Between a pouch cell and the circuit board above it, a small robot needs a guard that also holds wires and an antenna. In mm from the floor under the robot's middle (x left, y tailward), it lies at z 40 on a 37.2x65.2 tray at y -5 with 1.2x4 tabs at (±18,-25) and (±18,-2), takes M2 screws at (0,-40) and (±11.5,39), and bears the board at z 42.3, whose clipped pins reach z 41.5, in rows at x -16.3, -15.1, -4.9, -2.8, 3.65 and 16.35 forward of y 12.5, and within x ±9.3 behind y 23.5; the cell's strap laps up to z 40.6 at x 5.5 to 15, y 2.5 to 12.5. Leads rise at x ±20.3: motors at y 18.4, both sides, cell at y 30.5 on the left, switch at y 23.8 to 29.8 on the right, and charger at x 2.5 to 6.5, y 45.1. A 37x10 foil antenna stands at the left, centre y -15.5, z 49.7; the cover comes down at x ±22.5 and, at the tail, y 47; 50 a year.

Sharp pins above a pouch cell are the danger, so the guard is a plate 1.2 mm thick, which leaves 0.3 mm under the pins. Slots lighten it, four more fit over the tray's tabs, and a window makes room for the strap's lap. Bosses at the screws and four small rests lift the board 1.1 mm above the plate.

The cover could trap a loose lead as it comes down. Wings reach to 0.4 mm from its wall, and the motor, cell, switch and charger leads each have a window with a mouth as narrow as one wire: the wires are pushed in one by one and stay there.

The antenna stands on edge, so it needs something upright to stick to. A 1.2 mm wall rises at the left edge to z 55, with a chamfer outside that guides the cover.

PETG doesn't screen the radio, as a metal plate would. It is printed solid and flat, with bosses and wall upward, so nothing needs support.

The part in build123d (millimetres):

```python
"""Deck. A slotted plate that carries the board and keeps its clipped leads off the pouch cell; it also holds the wires and the antenna. Its underside is z = 0 here, 40 above the floor."""

import math
from build123d import *

PLAY = 0.2
LEAD_IN = 0.3
SMALL_R = 1
CLEAR_D = 2.3
POST_D = 5
LENGTH = 98
WIDTH = 49
WALL = 2
SIDE_X, END_Y = WIDTH / 2, LENGTH / 2
INNER_X, INNER_Y = SIDE_X - WALL, END_Y - WALL
TAIL_Y = 37
CELL_W = 34
CELL_L = 62
CELL_Y = -5
CELL_R = 1
TRAY_T, CELL_ROOM, TRAY_TOP_Z = 1.2, 0.4, 40
TRAY_W, TRAY_L = CELL_W + 2 * (CELL_ROOM + TRAY_T), CELL_L + 2 * (CELL_ROOM + TRAY_T)
TRAY_TAIL_X = 14
TABS, TAB_L = [(sx * (TRAY_W - TRAY_T) / 2, y) for sx in (-1, 1) for y in (-25, -2)], 4
STRAP_Y = 7.5
STRAP_W = 10
STRAP_LAP_X = (5.5, 15)
DECK_T, DECK_REST_D, DECK_SLOT_W = 1.2, 3, 2.4
DECK_SCREWS = [(0, -40), (-11.5, 39), (11.5, 39)]
DECK_RESTS = [(sx * x, y) for sx in (-1, 1) for x, y in ((16.8, -9.5), (12, 22))]
DECK_SLOTS = [(x, y, length) for x in (-12, -8, 0, 8, 12) for y, length in ((-21, 20), (-3.5, 8))]
DECK_WING_X, DECK_WING_YS, CLIP_T, CLIP_ROOM = INNER_X - 2 * PLAY, (15, 34), 1, 0.2  # wings with a clip for each lead
BOARD_T = 1.2
BOARD_TOP_Z = 43.5
BOARD_Z = BOARD_TOP_Z - BOARD_T
PH = {"pitch": 2, "ends": 3.9, "back": -1.35, "mouth": 6.25, "mated": 8.25, "high": 4.8, "wall": 0.5, "pin": 0.5, "wire": 1}
SH = {"pitch": 1, "ends": 3, "back": 0.35, "mouth": 4.6, "mated": 6.6, "high": 2.9, "wall": 0.4, "pin": 0.3, "wire": 0.8}
SOCKETS = {"cell": (PH, 2, 9, 30.5, 90), "boost": (PH, 3, -4.4, 34.2, 180), "switch": (PH, 4, -9, 26.8, -90),
           "right motor": (SH, 2, -10.5, 18.4, -90), "left motor": (SH, 2, 10.5, 18.4, 90),
           "ranger": (SH, 4, -13.6, -36.6, 90), "charger": (SH, 5, 4.5, 36, 180)}
SIGNAL_D = SH["wire"]
RISER_X = 20.3
CHARGER_RISER_Y = 45.1
ANTENNA_Y = -15.5
ANTENNA_Z = 49.7
ANTENNA_L = 37
ANTENNA_H = 10
ANTENNA_X = DECK_WING_X - DECK_T


def between(x0, x1, y0, y1, mode=Mode.ADD):
    """A rectangle between these limits, in the open sketch."""
    with Locations(((x0 + x1) / 2, (y0 + y1) / 2)):
        Rectangle(abs(x1 - x0), abs(y1 - y0), mode=mode)


def socket_place(name):
    _, _, x, y, turn = SOCKETS[name]
    return Location((x, y, BOARD_TOP_Z), (0, 0, turn))


def socket_ways(name, along=0, up=0):
    """A point on each way of a socket, from pin 1 on: so far toward the mouth from its pin, and so far above the board."""
    series, ways = SOCKETS[name][:2]
    return [(socket_place(name) * Pos((k - (ways - 1) / 2) * series["pitch"], -along, up)).position for k in range(ways)]


def plug_ends(name):
    """Where the wires leave a plug."""
    series = SOCKETS[name][0]
    return socket_ways(name, series["mated"], series["high"] / 2)


antenna_ys = (ANTENNA_Y - ANTENNA_L / 2, ANTENNA_Y + ANTENNA_L / 2)
with BuildPart() as deck:
    with BuildSketch():
        with Locations((0, CELL_Y)):
            RectangleRounded(TRAY_W, TRAY_L, CELL_R + TRAY_T)
        tail_l = DECK_SCREWS[-1][1] + POST_D / 2
        with Locations((0, tail_l / 2)):
            RectangleRounded(2 * TRAY_TAIL_X, tail_l, POST_D / 2)
        with Locations(DECK_SCREWS[0]):
            Circle(POST_D / 2)
        between(-POST_D / 2, POST_D / 2, DECK_SCREWS[0][1], CELL_Y)
        between(0, DECK_WING_X, *antenna_ys)

        # Each lead is pushed, wire by wire, through a mouth into its window, and stays clear of the cover as that comes down
        with Locations((0, sum(DECK_WING_YS) / 2)):
            RectangleRounded(2 * DECK_WING_X, DECK_WING_YS[1] - DECK_WING_YS[0], SMALL_R)
        for name in ("cell", "switch", "right motor", "left motor"):
            ends, wire = plug_ends(name), SOCKETS[name][0]["wire"]
            side, half = math.copysign(1, ends[0].X), wire / 2 + CLIP_ROOM
            y0, y1 = min(end.Y for end in ends) - half, max(end.Y for end in ends) + half
            between(side * (RISER_X - 3 * half), side * (RISER_X + half), y0, y1, Mode.SUBTRACT)
            between(side * RISER_X, side * DECK_WING_X, (y0 + y1 - wire) / 2, (y0 + y1 + wire) / 2, Mode.SUBTRACT)
        half = SIGNAL_D / 2 + CLIP_ROOM
        x0, x1 = plug_ends("charger")[-1].X - half, plug_ends("charger")[0].X + half
        between(x0 - 2 * CLIP_T, x1 + 2 * CLIP_T, TAIL_Y, CHARGER_RISER_Y + half + CLIP_T)
        between(x0, x1, CHARGER_RISER_Y - 3 * half, CHARGER_RISER_Y + half, Mode.SUBTRACT)
        between(x0 + PLAY + SH["pitch"], x0 + PLAY + SH["pitch"] + SIGNAL_D, CHARGER_RISER_Y, INNER_Y, Mode.SUBTRACT)

        with Locations(*TABS):
            Rectangle(TRAY_T + 2 * PLAY, TAB_L + 2 * PLAY, mode=Mode.SUBTRACT)
        for x, y, length in DECK_SLOTS:
            with Locations((x, y)):
                SlotOverall(length, DECK_SLOT_W, rotation=90, mode=Mode.SUBTRACT)
        with Locations((sum(STRAP_LAP_X) / 2, STRAP_Y)):  # room for the strap's lap, between two rows of pins
            RectangleRounded(STRAP_LAP_X[1] - STRAP_LAP_X[0] + 4 * PLAY, STRAP_W + 4 * PLAY, 2 * PLAY, mode=Mode.SUBTRACT)
    extrude(amount=DECK_T)
    with BuildSketch():
        with Locations(*DECK_SCREWS):
            Circle(POST_D / 2)
        with Locations(*DECK_RESTS):
            Circle(DECK_REST_D / 2)
    extrude(amount=BOARD_Z - TRAY_TOP_Z)
    with BuildSketch():  # the antenna's wall, with a lead-in for the cover
        between(ANTENNA_X, DECK_WING_X, *antenna_ys)
    extrude(amount=ANTENNA_Z + ANTENNA_H / 2 + LEAD_IN - TRAY_TOP_Z)
    chamfer(deck.edges().group_by(Axis.Z)[-1].sort_by(Axis.X)[-1], 2 * LEAD_IN)
    with Locations(*DECK_SCREWS):
        Hole(CLEAR_D / 2)

result = deck.part
```
